A servo's flat lead leaves through the end wall of its case. People tug and bend it, and the soldered joints inside mustn't feel that.

- Lead: three round cores side by side, 1.4 mm each, 4.2 x 1.4 mm together.
- Opening: 5.6 mm wide and 2.6 mm high, centred on the lead, in a wall 1.3 mm thick. It is a notch, closed from above by the rim of the next case part when the screws are driven.
- Inside, a circuit board ends 2.85 mm behind the wall's outer face.
- Outside, the part may stand out 7 mm at most.
- It is threaded on the lead by hand and laid in the notch; no glue.
- Engine vibration and dust; 50,000 a year.

The part has to grip, seal a notch and bend, so it is a soft thermoplastic elastomer, injection moulded.

The way through it measures 4.0 x 1.2 mm, 0.2 mm tighter than the lead each way, and grips over nearly all of its 7.9 mm. A 0.3 mm lead-in at the inner end helps threading.

The neck is 2.9 mm high for a 2.6 mm opening. With the 1.4 mm cores inside, closing the case leaves 0.6 mm for each of its two 0.85 mm walls. That squeezes them by nearly 30%, onto the cores, so the case screws add grip without any clamp.

A flange inside and a collar outside, both 7.2 x 4.4 x 1 mm, keep the neck from being pulled or pushed through. The inner one ends 0.45 mm short of the board. Beyond the collar a 4.5 mm boot tapers by 4 degrees to spread the bend; in all, 5.5 mm stands out.

The mould parts along the middle, and a slide forms the way.

The model, in CadQuery:

```python
"""Cable sleeve."""

import cadquery as cq

BOTTOM_H = 7
SLEEVE_Z = BOTTOM_H
WALL = 1.3
LEAD_IN = 0.3
EDGE_R = 0.4
CORE_D, LEAD_Z = 1.4, 5.7
NECK_W, NECK_H, NECK_R = 5.6, 2 * (SLEEVE_Z - LEAD_Z), 0.6
NECK_SQUEEZE = 0.3  # with the lead inside, closing the case squeezes the neck's walls by nearly 30%, onto the lead
NECK_L = WALL + 0.1
LEAD_GRIP = 0.2  # the way is so much tighter than the lead, and grips it over the sleeve's whole length
COLLAR_W, COLLAR_H, COLLAR_T, COLLAR_R = 7.2, 4.4, 1, 1.2
FLANGE_X = -NECK_L - COLLAR_T
BOOT_W, BOOT_H, BOOT_L, BOOT_TAPER = 6.7, 4, 4.5, 4


def cable_way():
    """The opening for the three cores, side by side, along X, with a lead-in at the inner flange."""
    width, height = 3 * CORE_D - LEAD_GRIP, CORE_D - LEAD_GRIP
    mouth = (
        cq.Workplane("YZ", origin=(FLANGE_X, 0, 0))
        .slot2D(width + 2 * LEAD_IN, height + 2 * LEAD_IN)
        .extrude(LEAD_IN, taper=45)
    )
    return (
        cq.Workplane("YZ", origin=(FLANGE_X, 0, 0))
        .slot2D(width, height)
        .extrude(COLLAR_T + BOOT_L - FLANGE_X)
        .union(mouth)
    )


def rounded_block(x, width, height, radius, length, taper=0):
    """A block with rounded corners, from x on along X."""
    profile = cq.Sketch().rect(width, height).vertices().fillet(radius)
    return cq.Workplane("YZ", origin=(x, 0, 0)).placeSketch(profile).extrude(length, taper=taper)


flange = (
    rounded_block(FLANGE_X, COLLAR_W, COLLAR_H, COLLAR_R, COLLAR_T)
    .faces(">X")
    .edges()
    .chamfer(LEAD_IN)
)
neck = rounded_block(-NECK_L, NECK_W, NECK_H + NECK_SQUEEZE, NECK_R, NECK_L)
collar = rounded_block(0, COLLAR_W, COLLAR_H, COLLAR_R, COLLAR_T)
boot = (
    rounded_block(COLLAR_T, BOOT_W, BOOT_H, COLLAR_R, BOOT_L, taper=BOOT_TAPER)
    .faces(">X")
    .edges()
    .fillet(EDGE_R)
)

result = flange.union(neck).union(collar).union(boot).cut(cable_way())
```
